After each trip, a breaker's latch must return over its cradle. We need the spring that pushes it, with 0.4 to 1 N throughout its 1 mm of movement. More would waste reset effort.

A fixed 3.5 mm pin runs across the mechanism; take its axis as datum, x from the middle of the pin. The pin is free from x 0 to 8.3 mm, where a moving ear begins. The latch's web crosses at z 7.5 to 9.9, with its back face at y 0.8, and moves toward +y. The frame plate lies from x 10.2 to 11.4 and has a 1.3 mm hole at y 6, z -2 for the fixed end. Greased, indoor, 10,000 operations. 100,000 a year.

The pin is already there, so a torsion spring coiled round it needs no seat of its own. The coils are 4 mm inside, loose on the 3.5 mm pin, and occupy x 3.5 to 6.4, clear of the moving ear.

One leg rises to z 9.1 and lies behind the web. The other runs to the frame, turns through a 1 mm radius and passes through the hole, which takes its thrust without a fastener. A straight end standing 0.1 mm past the plate wouldn't stay there: the coils can slide 3.5 mm toward the middle of the pin, where 1.3 mm frees it. So this end has 2 mm more wire, bent up (+z) behind the plate's far face after fitting, where it overlaps the plate by 1.3 mm above the hole. It reaches x 12.5, and the handle's lever, which swings behind the plate too, stays over 3 mm away from it.

Spring steel wire of 0.5 mm with 4.3 turns gives about 9.6 N mm per radian. Opened by 40° on fitting, to the shape drawn, it pushes with 6.7/9.1 = 0.74 N. After the latch's 1 mm it still gives about 0.63 N. Bending stress stays near 600 MPa, low for such fine wire even though the load opens the coils. It is formed on a spring machine, all but that last bend.

The model, in FreeCAD:

```python
"""Latch spring."""

from math import asin, atan2, cos, degrees, hypot, radians, sin, sqrt, tau

import FreeCAD as App
import Part
from FreeCAD import Vector

PLAY = 0.1
LATCH_EDGE = Vector(141, 50.5, 0)
TRIP_PIVOT, SPRING_HOLE, SPRING_HOLE_D = Vector(139, 43, 0), Vector(145, 41, 0), 1.3
FRAME_T = 1.2
LATCH_T = 1.2
FRAME_X = 10.2
LEVER_X = FRAME_X + FRAME_T + PLAY


def heading(v):
    return degrees(atan2(v.y, v.x))


def polar(r, angle):
    return Vector(r * cos(radians(angle)), r * sin(radians(angle)), 0)


def tangent_arc(start, end, way):
    """Arc from start to end that sets off along the unit vector way."""
    chord = end - start
    length = chord.Length
    toward_middle = way + chord * (1 / length)
    middle = start + toward_middle * (length / 2 / (1 + way.dot(chord) / length))
    return Part.Arc(start, middle, end).toShape()


def bent_wire(d, at, way, toward, moves):
    """Wire formed by moves: FEED length, TURN angle, or BEND angle, radius, pitch. Coils rise in pairs of tangent arcs."""
    profile = Part.Wire([Part.Circle(at, way, d / 2).toShape()])
    path = []
    for word, amount, *bend in moves:
        if word == "FEED":
            end = at + way * amount
            path.append(Part.LineSegment(at, end).toShape())
            at = end
        elif word == "TURN":
            toward = App.Rotation(way, amount).multVec(toward)
        else:
            (r, pitch), axis, n = bend, way.cross(toward).normalize(), round(amount / 100)
            for left in reversed(range(n)):
                inward = App.Rotation(axis, amount / n).multVec(toward)
                onward = (inward.cross(axis) * (tau * r) + axis * (pitch * bool(left))).normalize()
                chord = (toward - inward) * r + axis * (pitch * amount / 360 / n)
                end = at + chord
                if pitch:
                    lean = chord.dot(way + onward)
                    reach = chord.Length ** 2 / (lean + hypot(lean, (way - onward).Length * chord.Length))
                    joint = at + (chord + (way - onward) * reach) * 0.5
                    across = (chord - (way + onward) * reach).normalize()
                    path += [tangent_arc(at, joint, way), tangent_arc(joint, end, across)]
                else:
                    path.append(tangent_arc(at, end, way))
                at, way, toward = end, onward, inward
    return Part.Wire(path).makePipeShell([profile], True, False)


def side(x, point):
    return Vector(x, point.x, point.y)


def return_spring_wire(d, tip, hand):
    """Coiled round the fixed pin, with one leg hooked into the frame."""
    r, corner, start, pitch = 2.25, 1, 3.8, d + 0.05
    hook = SPRING_HOLE + Vector(0, (SPRING_HOLE_D - d) / 2, 0) - TRIP_PIVOT
    first, last = heading(tip) - degrees(asin(r / tip.Length)), heading(hook) + degrees(asin(r / hook.Length))
    wrap = 1620 + last - first
    return d, side(hand * start, tip), side(0, polar(-1, first)), side(0, polar(1, first - 90)), [
        ("FEED", sqrt(tip.Length ** 2 - r ** 2)), ("BEND", wrap, r, hand * pitch), ("FEED", sqrt(hook.Length ** 2 - r ** 2) - corner),
        ("TURN", hand * 90), ("BEND", 90, corner, 0), ("FEED", LEVER_X - start - corner - pitch * wrap / 360),
        ("TURN", -hand * 90), ("BEND", 90, 1.5 * d, 0), ("FEED", 0.8)]  # left straight until fitted, then bent up behind the frame


def latch_spring_wire():
    return return_spring_wire(0.5, LATCH_EDGE + Vector(-LATCH_T - 0.25, 1.6, 0) - TRIP_PIVOT, 1)


result = bent_wire(*latch_spring_wire())
Part.show(result)
```
